The bridge guides a carriage that wraps round it on air films; the carriage's weight rests on the granite. Heights are over the granite, x and y from the bridge's middle.

- **Carriage:** side pads 196 mm apart, 10 µm film each; its parts pass at heights 24 and 103.
- **Magnet track:** x −277 to 267, 50 × 28 mm, underside at 65, mouth at y 8; coil enters from above.
- **Feet:** 48 mm wide, tops at 25, centred at x ±346. Air (y 67) and vacuum (y −67) must cross from right foot to left.
- **Motor brackets:** 195 mm long, seated at 72, outside x ±340; 298 N each.
- **Flexure, left:** flange 84 × 28 mm, centred at height 40, against a face at x −343; four M5.
- **Shock absorbers:** M20 × 1.5 at y −53, height 82.5, noses at x ±259; each stops up to 83 J in 19 mm, so at least 4.4 kN.
- **Small parts:** a read head mount on each step, two M4 at x ±350, y ±11; two M8 yaw stops in the right end, y ±68, height 59; an M5 cable stay in the rear flank at x ±329, height 86 on the left and 94 on the right.

It accelerates at 7 m/s² in a cleanroom. Build 40 a year.

As the carriage rests on the granite, the bridge's sag doesn't reach it. Low moving mass then counts for more than stiffness, so I mill the bridge from 6061-T6 plate. It is stress-relieved after roughing. The flanks are hard anodised and lapped to 195.98 mm, which leaves both 10 µm films.

- **Height:** from 25 to 102 mm, 1 mm clear of the carriage's parts below and above.
- **Trough:** open on top for the coil, between two 15 mm beams whose outsides are the guide faces. End walls 28 mm thick hold the shock absorbers.
- **Air and vacuum:** two 4.2 mm galleries run the full 740 mm. They are gun-drilled from both ends, so each drill goes only half way.
- **Underside:** four pockets, 140 × 104 × 10 mm, save 1.6 kg. They stay 12.9 mm from the galleries, which lie partly at the pockets' height.
- **Ends:** steps at height 72 seat the motor brackets against a shoulder. On the left, a recess open below takes the flexure.

CAD program (CadQuery, mm):

```python
"""Bridge. Origin on the granite, under its middle."""

import cadquery as cq

UP = (0, 0, 1)
DOWN = (0, 0, -1)
LEFT = (-1, 0, 0)
RIGHT = (1, 0, 0)
FRONT = (0, -1, 0)
BOTH = (-1, 1)
PITCH = {3: 0.5, 4: 0.7, 5: 0.8, 6: 1, 8: 1.25, 10: 1.5, 12: 1.75}
CLEARANCE = {3: 3.4, 4: 4.5, 5: 5.5, 6: 6.6, 10: 11}
COUNTERBORE = {3: 6, 4: 7.5, 5: 9.5, 6: 11, 10: 18}
DOWEL_D = 4
DOWEL_L = 12
DOWEL_SLIP_D = 4.03
FILM = 0.01  # air gap of every bearing
GALLERY_D, PLUG_THREAD, RISER_D = 4.2, 6.5, 4  # the gallery is the core hole of its M5 plug
RAIL_IN = 400
ABSORBER_D = 20
ABSORBER_Y = -53
ABSORBER_H = 82.5
YOKE_W = 50
YOKE_DEPTH = 43.5
YOKE_SCREW_X = 46.5
YOKE_THREAD = 7
YOKE_DOWEL_X = (YOKE_DEPTH + YOKE_W) / 2
BRIDGE_YOKE_SCREWS = [end * y for end in BOTH for y in (78, 234)]
BRIDGE_YOKE_DOWELS = (-200, 200)
MOUNT_SCREW_Y = 11
BRIDGE_L, BRIDGE_W, BRIDGE_LOW_H, BRIDGE_TOP_H, BRIDGE_BEVEL = 740, 196, 25, 102, 1
BEAM_T, TROUGH_L, TROUGH_R, TROUGH_H, END_WALL_H = 15, 624, 10, 65, 95
STEP_X, STEP_H = 340, 72
UNDER_POCKETS, UNDER_PITCH, UNDER_L, UNDER_W, UNDER_R, UNDER_DEPTH = 4, 152, 140, 104, 12, 10
BRIDGE_MOUTH_Y = 8  # the middle track opens to the rear
BRIDGE_GALLERY_H, AIR_Y, VACUUM_Y = 36, 67, -67
FOOT_SCREW_X, FOOT_SCREW_Y, FOOT_SCREW_H, FOOT_DOWEL_Y = 358, 55, 65, 86
WALL_SCREW_X, WALL_SCREW_H, WALL_WELL_D = 330, {-1: 55, 1: 90}, 14
BRACKET_SCREWS = (-80, -40, 40, 80)
BRACKET_SCREW_X = 10
FOOT_W = 48
FOOT_X = (BRIDGE_L - FOOT_W) / 2
FOOT_AIR_X = 15
SHOE_T = 29
FLEXURE_H = 40
FLEXURE_HIGH = 28
FLEXURE_FLANGE = 8
NECK_L = 4
NECK_PITCH = 8
RECESS_DEPTH = SHOE_T + 2 * FLEXURE_FLANGE + NECK_PITCH + NECK_L - (RAIL_IN - BRIDGE_L / 2)
RECESS_W, RECESS_R, RECESS_H = 96, 5.5, FLEXURE_H + FLEXURE_HIGH / 2  # its roof squares the flexure's wide flange
VAULT_W, VAULT_H = 44, RECESS_H + 1  # and stands clear of all that flexes
FLEXURE_SCREW_Y, FLEXURE_SCREW_Z, FLEXURE_THREAD = 28, 7, 10
YAW_STOP_Y, YAW_STOP_H = {-1: 128, 1: 68}, {-1: 17, 1: 59}  # in the left foot, and in the bridge's right end
YAW_STOP_THREAD = 12.5
HANGER_X = -5  # so that the coil's header clears the bridge's end wall with the shock absorber at full stroke
BRIDGE_TRACK_X = HANGER_X  # the middle track is centred on the fin's travel
STAY_X = 329
STAY_H = {-1: 86, 1: 94}
FOOT_PORTS = {side: [(-side * FOOT_AIR_X, AIR_Y, BRIDGE_LOW_H), (0, VACUUM_Y, BRIDGE_LOW_H)] for side in BOTH}
BRIDGE_PLUGS = [((side * BRIDGE_L / 2, y, BRIDGE_GALLERY_H), (-side, 0, 0), BRIDGE_L / 2 + 1) for side in BOTH for y in (AIR_Y, VACUUM_Y)]


def block(xs, ys, zs):
    size = [abs(b - a) for a, b in (xs, ys, zs)]
    return cq.Workplane("XY").box(*size).translate((sum(xs) / 2, sum(ys) / 2, sum(zs) / 2))


def stepped(body, mouths, way, *steps):
    """Cuts stepped holes along way, from (diameter, depth) of each step, the widest first."""
    for mouth in mouths:
        for d, depth in steps:
            body = body.cut(cq.Workplane(cq.Plane(mouth, normal=way)).circle(d / 2).extrude(depth))
    return body


def drilled(body, mouths, way, d, depth):
    return stepped(body, mouths, way, (d, depth))


def tapped(body, mouths, way, size, depth):
    """The core hole goes three pitches past the thread."""
    return stepped(body, mouths, way, (size, depth), (size - PITCH[size], depth + 3 * PITCH[size]))


def counterbored(body, mouths, way, size, sunk, through):
    return stepped(body, mouths, way, (COUNTERBORE[size], sunk), (CLEARANCE[size], through))


def galleries(body, rows):
    for mouth, way, length in rows:
        body = stepped(body, [mouth], way, (5, PLUG_THREAD), (GALLERY_D, length))
    return body


FLEXURE_HOLES = [(RECESS_DEPTH - BRIDGE_L / 2, j * FLEXURE_SCREW_Y, FLEXURE_H + k * FLEXURE_SCREW_Z) for j in BOTH for k in BOTH]
YAW_STOP_HOLES = {side: [(side * BRIDGE_L / 2, j * YAW_STOP_Y[side], YAW_STOP_H[side]) for j in BOTH] for side in BOTH}

half, flank = BRIDGE_L / 2, BRIDGE_W / 2 - FILM
bridge = block((-half, half), (-flank, flank), (BRIDGE_LOW_H, BRIDGE_TOP_H))
bridge = bridge.faces(">Z").edges("|X").chamfer(BRIDGE_BEVEL)
bridge = bridge.cut(block((-half, half), (BEAM_T - BRIDGE_W / 2, BRIDGE_W / 2 - BEAM_T), (END_WALL_H, BRIDGE_TOP_H)))
trough = (
    cq.Workplane("XY", origin=(0, 0, TROUGH_H))
    .rect(TROUGH_L, BRIDGE_W - 2 * BEAM_T)
    .extrude(END_WALL_H - TROUGH_H)
    .edges("|Z")
    .fillet(TROUGH_R)
)
under_pockets = (
    cq.Workplane("XY", origin=(0, 0, BRIDGE_LOW_H))
    .rarray(UNDER_PITCH, 1, UNDER_POCKETS, 1)
    .rect(UNDER_L, UNDER_W)
    .extrude(UNDER_DEPTH)
    .edges("|Z")
    .fillet(UNDER_R)
)
bridge = bridge.cut(trough).cut(under_pockets)

for side in BOTH:
    bridge = bridge.cut(block((side * STEP_X, side * half), (-BRIDGE_W, BRIDGE_W), (STEP_H, BRIDGE_TOP_H)))  # seat and shoulder of the motor bracket
    bridge = tapped(bridge, [(side * (STEP_X + BRACKET_SCREW_X), y, STEP_H) for y in BRACKET_SCREWS], DOWN, 6, 12)
    bridge = tapped(bridge, [(side * (STEP_X + BRACKET_SCREW_X), j * MOUNT_SCREW_Y, STEP_H) for j in BOTH], DOWN, 4, 9)
    bridge = drilled(bridge, [(side * STEP_X, ABSORBER_Y, ABSORBER_H)], (-side, 0, 0), ABSORBER_D, STEP_X - TROUGH_L / 2)
    bridge = counterbored(bridge, [(side * FOOT_SCREW_X, j * FOOT_SCREW_Y, STEP_H) for j in BOTH], DOWN, 6, STEP_H - FOOT_SCREW_H, STEP_H)
    bridge = drilled(bridge, [(side * FOOT_SCREW_X, j * FOOT_DOWEL_Y, BRIDGE_LOW_H) for j in BOTH], UP, DOWEL_SLIP_D, DOWEL_L / 2 + 1)
    bridge = drilled(bridge, [(side * WALL_SCREW_X, 0, END_WALL_H)], DOWN, CLEARANCE[6], END_WALL_H)
    bridge = drilled(bridge, [(side * WALL_SCREW_X, 0, END_WALL_H)], DOWN, WALL_WELL_D, END_WALL_H - WALL_SCREW_H[side])
    bridge = tapped(bridge, [(side * STAY_X, flank, STAY_H[side])], FRONT, 5, 9.5)
    bridge = drilled(bridge, [(side * FOOT_X + x, y, z) for x, y, z in FOOT_PORTS[side]], UP, RISER_D, BRIDGE_GALLERY_H - BRIDGE_LOW_H)
bridge = tapped(bridge, [(BRIDGE_TRACK_X + x, BRIDGE_MOUTH_Y - YOKE_SCREW_X, TROUGH_H) for x in BRIDGE_YOKE_SCREWS], DOWN, 3, YOKE_THREAD)
bridge = drilled(bridge, [(BRIDGE_TRACK_X + x, BRIDGE_MOUTH_Y - YOKE_DOWEL_X, TROUGH_H) for x in BRIDGE_YOKE_DOWELS], DOWN, DOWEL_D, DOWEL_L / 2)
# Air and vacuum galleries, gun-drilled from both ends
bridge = galleries(bridge, BRIDGE_PLUGS)
# Recess of the flexure, open below
for depth, width, roof in ((RECESS_DEPTH, RECESS_W, RECESS_H), (RECESS_DEPTH - FLEXURE_FLANGE, VAULT_W, VAULT_H)):
    recess = (
        cq.Workplane("XY", origin=(-half, 0, BRIDGE_LOW_H))
        .rect(2 * depth, width)
        .extrude(roof - BRIDGE_LOW_H)
        .edges("|Z")
        .fillet(RECESS_R)
    )
    bridge = bridge.cut(recess)
bridge = tapped(bridge, FLEXURE_HOLES, RIGHT, 5, FLEXURE_THREAD)
bridge = tapped(bridge, YAW_STOP_HOLES[1], LEFT, 8, YAW_STOP_THREAD)

result = bridge
```
